We need the clamp that holds the rear rubber blade on the scrubber's squeegee. The blade is bent round an arc, and its outer face has a radius of 875 mm. It stands from the floor to 50 mm up. A steel wall behind it has M5 threads 37 mm up, at 0, 14 and 27.5 degrees to each side of the middle.

The blade must be free to bend near the floor, yet seal along its whole length. Its drag, up to 100 N spread along the arc, leans on this clamp. Two corner guards sit over the clamp's outer face, covering 25.8 to 29.2 degrees at each end.

Owners' fitters handle it, often with wet hands, whenever they change the rubber. Our deburring tumbler takes nothing over 300 mm. 300 a year.

A single strip clamps the rubber evenly, where separate washers would let it ripple between screws. It follows the 875 mm arc to 29 degrees each side, so both ends finish under the corner guards.

I make it 26 mm high, from 24 to 50 mm above the floor. The lowest 24 mm of rubber stay free to bend, and the screws sit at mid-height.

The widest gap between screws is about 214 mm. A drag of 0.11 N/mm bends the strip with 0.5 N m at the screws, or 38 MPa in a 2 mm section of which the hole leaves 20 mm, so 2 mm of stainless 304 is enough. The holes are 6 mm for M5 screws, which gives some play round the arc.

It is laser-cut flat and then rolled. At nearly 890 mm it can't go in the tumbler, so the blank is deburred by hand: its edges are brushed all round and its holes countersunk, to a 0.3 mm break on both faces. Breaking the four long edges alone would leave the 26 mm edges at both ends and the rims of the holes sharp, and the four corners square, which could cut a wet hand. So the ends and holes get the same 0.3 mm break, and the corners a 3 mm radius.

The model, in CadQuery:

```python
"""Rear strap. z is the height above the floor; the arc's centre lies at x = 0, y = 457, and the strap's middle from there toward -y."""

import math
import cadquery as cq

UP = (0, 0, 1)
EDGE_BREAK = 0.3  # what brush and countersink take off the blank's cut edges
CORNER_R = 3  # spares the fitter's hands
ARC_Y = 457
BEAM_Z = 50
STRAP_Z = 37
REAR_STRAP = (875, 2, 29, 24, BEAM_Z)  # radius, thickness, angle, z0, z1
REAR_SCREW_ANGLES = (-14, 0, 14)
TIP_ANGLE = 27.5


def break_edges(piece, thickness):
    """Round the outline and the holes, on both faces of a rolled strip, which is deburred as a blank; leaves out the short edges through its thickness."""
    return piece.edges().filter(lambda edge: edge.Length() > 2 * thickness).chamfer(EDGE_BREAK)


def arc_point(radius, angle):
    return radius * math.sin(math.radians(angle)), ARC_Y - radius * math.cos(math.radians(angle))


def on_arc(radius, angle):
    """A screw's place on the squeegee, its head outward."""
    x, y = arc_point(radius, angle)
    return cq.Plane(origin=(x, y, STRAP_Z), xDir=UP, normal=(x, y - ARC_Y, 0))


def sector(r0, r1, a0, a1, z0):
    middle = (a0 + a1) / 2
    return (
        cq.Workplane("XY", origin=(0, 0, z0))
        .moveTo(*arc_point(r0, a0))
        .threePointArc(arc_point(r0, middle), arc_point(r0, a1))
        .lineTo(*arc_point(r1, a1))
        .threePointArc(arc_point(r1, middle), arc_point(r1, a0))
        .close()
    )


REAR_HOLES = (-TIP_ANGLE, *REAR_SCREW_ANGLES, TIP_ANGLE)
radius, thickness, end_angle, z0, z1 = REAR_STRAP
hole = 6

piece = sector(radius, radius + thickness, -end_angle, end_angle, z0).extrude(z1 - z0)
piece = piece.edges().filter(lambda edge: edge.Length() < 2 * thickness).fillet(CORNER_R)  # the four edges through the thickness

for angle in REAR_HOLES:
    place = on_arc(radius + thickness + 1, angle)
    piece = piece.cut(cq.Workplane(place).circle(hole / 2).extrude(-(thickness + 2)))

result = break_edges(piece, thickness)
```
